A glass showcase stands loose on a counter and is lifted off for moving. Design the moulded base along its right-hand end, 30 a year.

Datum: the end outline, the front outline and the underside.
- At the front it meets a moulding of the same profile at 90°.
- At the rear a sill, 45 high and 64 wide, ends 628 mm from the front. Its end is cut at 45°, from 30 mm in at the bottom to 75 at the top.
- A 12 mm floor has its top at 45 and needs a 16 mm wide seat, starting 75 mm in.
- Posts stand on the base from 62 mm in, at height 69, and from 75 mm in they reach down behind it to height 45; the front one is pulled down by a 4 mm screw at 82 in and 94 back.
- A 4 mm pane stands between the posts, 66.5 to 70.5 mm in, its rear edge 596 back.
- Two 10 mm dowels stand 20 mm up from the counter, 50 in, at 202 and 502 back.

A 200 N sideways push must not shift the showcase by more than 3 mm.

The front corner needs a matching profile, so this is a mahogany moulding, 69 mm high and 624 long, mitred at the front. The face is a torus, quirk, cove and bead, all open to a router cutter.

Inside, a tongue 33 mm high runs on 16 mm under the floor. The front post's screw comes up through it, countersunk below. At the rear a 45° splay, 64 mm long, fits over the sill's end and gives a wide glue face.

The pane's groove is 5 mm wide and 10 deep, and ends inside the rear post's position. Its inner lip is only 4 mm thick, so the groove is cut with care.

The two dowel holes are 12 mm wide and 21 deep, loose enough to lift off. Their 24 mm mouths find a dowel from 7 mm away. If one dowel takes the whole push, it bears on about 14 mm of straight hole: 200 / (10 x 14) = 1.4 MPa.

The part in FreeCAD (millimetres):

```python
"""Base right.

y runs in from the end outline and z up from the underside. x = 0 is at mid depth, 315 mm from the front outline,
which lies at x = -315 in the left-hand base that is built first and at x = 315 in the result.
"""

import FreeCAD as App
import Part
from FreeCAD import Vector

DEPTH = 630
HD = DEPTH / 2
PLY = 12  # floor
DOWEL = (10, 40)  # stock beech dowels
FOOT_SCREW = (4, 80)
GLASS_GROOVE = 10
GLASS_PLAY = 1
FRAME_BACK_W = 64
FRAME_FRONT_TO = 138
LOCATOR_X, LOCATOR_IN, LOCATOR_PLAY, LEAD_IN = 150, 50, 2, 24  # dowels between the tiers, and the mouths of their holes
SET_BACK, SILL_H, BASE_H, BASE_BACK = 2, 45, 69, 75
SILL_W, FLOOR_REBATE = 64, 16
CASE_POST_W = 40
CASE_PANE, CASE_PANE_IN = 4, 66
FOOT_SCREW_IN = 82
FRONT_POST_SCREW = 94
FRAME_SPAN = (FRAME_FRONT_TO - HD, HD - FRAME_BACK_W)
CASE_SLOT = CASE_PANE + GLASS_PLAY
SCARF_IN = BASE_BACK - SILL_H  # the sill's ends are cut at 45 degrees
CASE_BACK = HD - SET_BACK
CASE_GROOVE_TO = CASE_POST_W - GLASS_GROOVE
BASE_FACE = [(46, BASE_H, 7), (46, 44, 13), (24, 44, 4), (24, 36, 2), (4, 36, 17), (4, 8, 14), (10, 0)]  # bead, cove, quirk, torus
BASE = [*BASE_FACE, (BASE_BACK + FLOOR_REBATE, 0), (BASE_BACK + FLOOR_REBATE, SILL_H - PLY), (BASE_BACK, SILL_H - PLY), (BASE_BACK, BASE_H)]
SIDES = (-1, 1)


def prism(points, direction):
    return Part.Face(Part.makePolygon([*points, points[0]])).extrude(direction)


def moulding_blank(corners, start, end):
    blank = prism([Vector(start, c[0], c[1]) for c in corners], Vector(end - start, 0, 0))
    for y, z, r in (c for c in corners if c[2:]):
        middle = Vector((start + end) / 2, y, z)
        edges = [e for e in blank.Edges if e.CenterOfMass.distanceToPoint(middle) < 0.001]
        blank = blank.makeFillet(r, edges)
    return blank


def base_moulding(start, end, groove_to):
    """A length of moulding, mitred at its start and grooved for the glass."""
    width = BASE_BACK + FLOOR_REBATE
    blank = moulding_blank(BASE, start, end)
    mitre = prism(
        [Vector(start, 0, 0), Vector(start + width, width, 0), Vector(start, width, 0)],
        Vector(0, 0, BASE_H),
    )
    # glass groove
    near, far = CASE_PANE_IN, CASE_PANE_IN + CASE_SLOT
    sides = Part.makePolygon([
        Vector(groove_to, near, BASE_H),
        Vector(start, near, BASE_H),
        Vector(start, far, BASE_H),
        Vector(groove_to, far, BASE_H),
    ])
    round_end = Part.Arc(
        Vector(groove_to, far, BASE_H),
        Vector(groove_to + CASE_SLOT / 2, (near + far) / 2, BASE_H),
        Vector(groove_to, near, BASE_H),
    ).toShape()
    groove = Part.Face(Part.Wire([*sides.Edges, round_end])).extrude(Vector(0, 0, -GLASS_GROOVE))
    return blank.cut(mitre).cut(groove)


def countersunk_hole(x, y, diameter, mouth, depth):
    """A hole drilled up from the underside, with a 90 degree countersink."""
    hole = Part.makeCylinder(diameter / 2, depth, Vector(x, y, 0))
    sink = Part.makeCone(mouth / 2, diameter / 2, (mouth - diameter) / 2, Vector(x, y, 0))
    return hole.fuse(sink)


def make_base_left():
    # splayed rebate for the sill
    rebate = prism(
        [
            Vector(CASE_BACK, SCARF_IN, 0),
            Vector(CASE_BACK, SCARF_IN + BASE_H, 0),
            Vector(CASE_BACK, SCARF_IN + BASE_H, BASE_H),
        ],
        Vector(-SILL_W, 0, 0),
    )
    base = base_moulding(-HD, CASE_BACK, CASE_BACK - CASE_GROOVE_TO).cut(rebate)
    # locator seats, drilled from below
    for k in SIDES:
        x = sum(FRAME_SPAN) / 2 + k * LOCATOR_X
        base = base.cut(countersunk_hole(x, LOCATOR_IN, DOWEL[0] + LOCATOR_PLAY, LEAD_IN, DOWEL[1] / 2 + 1))
    # foot screw
    base = base.cut(
        countersunk_hole(
            FRONT_POST_SCREW - HD, FOOT_SCREW_IN, FOOT_SCREW[0] + 0.2, 2 * FOOT_SCREW[0] + 0.4, SILL_H - PLY + 2
        )
    )
    return base.removeSplitter()


part = make_base_left()

result = part.mirror(Vector(0, 0, 0), Vector(1, 0, 0))
Part.show(result)
```
